- Job: anchors one leg of a robot stand to a hollow steel rail in a fork-lift platform.
- Datum: the rail's top face. The rail is box section 60 × 60 mm with 4 mm walls, and may be drilled to suit.
- The leg's foot plate, 8 mm thick, lies on the datum. An M10 × 35 bolt with a 1 mm washer comes down through it.
- A fork slides along directly under the rail, so nothing may show below its lower face, 60 mm under the datum.
- Load: up to about 0.75 kN upward from the arm, besides the bolt's own tightening force.
- The rail is welded and powder coated afterwards; indoor use.
- 160 a year.

A 4 mm rail wall holds too little M10 thread, and a nut underneath would hang in the fork's way. So the thread goes inside the rail, in a solid length of 20 mm round S235 that welds readily to it.

The piece is 60 mm long, flush with both faces of the rail, so it can be welded at top and bottom, with the beads ground flush, and the bolt cannot squeeze the hollow section. But its ends are square, and in a plain 20 mm hole a bead that is ground flush would leave little more than its root. So the rail's designer is asked to countersink the hole at both faces before welding, 3 mm deep at 45° and thus 26 mm across; the weld fills that groove and stays there after grinding. The last 1 mm of the 4 mm wall stays at 20 mm and holds the bar in place for welding. The groove is cut in the rail and not in the bar, to keep the full steel round the thread. A diameter of 20 mm leaves 5 mm of steel round the thread.

The bolt reaches 35 − 8 − 1 = 26 mm below the datum. The thread is 29 mm deep, so the bolt tightens before it bottoms. The hole is blind, with about 24 mm of solid bar under the drill's point, and the lower face stays closed.

The bar is sawn to length, then drilled and tapped. It needs no turning.

The model, in CadQuery:

```python
"""Leg sleeve. Welded into its rail, flush with both its faces, and tapped for the leg's bolt.
z = 0 is at the rail's lower face; the datum, its top face, is at z = 60."""

import cadquery as cq

PITCH = 1.5  # M10

RAIL = 60
LEG_PLATE_T = 8
LEG_SLEEVE = (20, RAIL)
LEG_BOLT_M, LEG_BOLT_LENGTH = 10, 35  # the bolts end inside the rails, over the forks' lanes

d = LEG_BOLT_M - PITCH
tap_depth = LEG_BOLT_LENGTH - LEG_PLATE_T + 2
depth = tap_depth + 3 * PITCH

# square ends: the rail's hole must be countersunk for the welds, 3 deep and 26 across at both faces
sleeve = cq.Workplane("XY").circle(LEG_SLEEVE[0] / 2).extrude(LEG_SLEEVE[1])

# blind holes end in the drill's point
thread = (
    cq.Workplane("XZ", origin=(0, 0, LEG_SLEEVE[1]))
    .polyline([
        (0, 0.5),
        (LEG_BOLT_M / 2, 0.5),
        (LEG_BOLT_M / 2, -tap_depth),
        (d / 2, -tap_depth),
        (d / 2, -depth),
        (0, -depth - 0.3 * d),
    ])
    .close()
    .revolve(360, (0, 0, 0), (0, 1, 0))
)

result = sleeve.cut(thread)
```
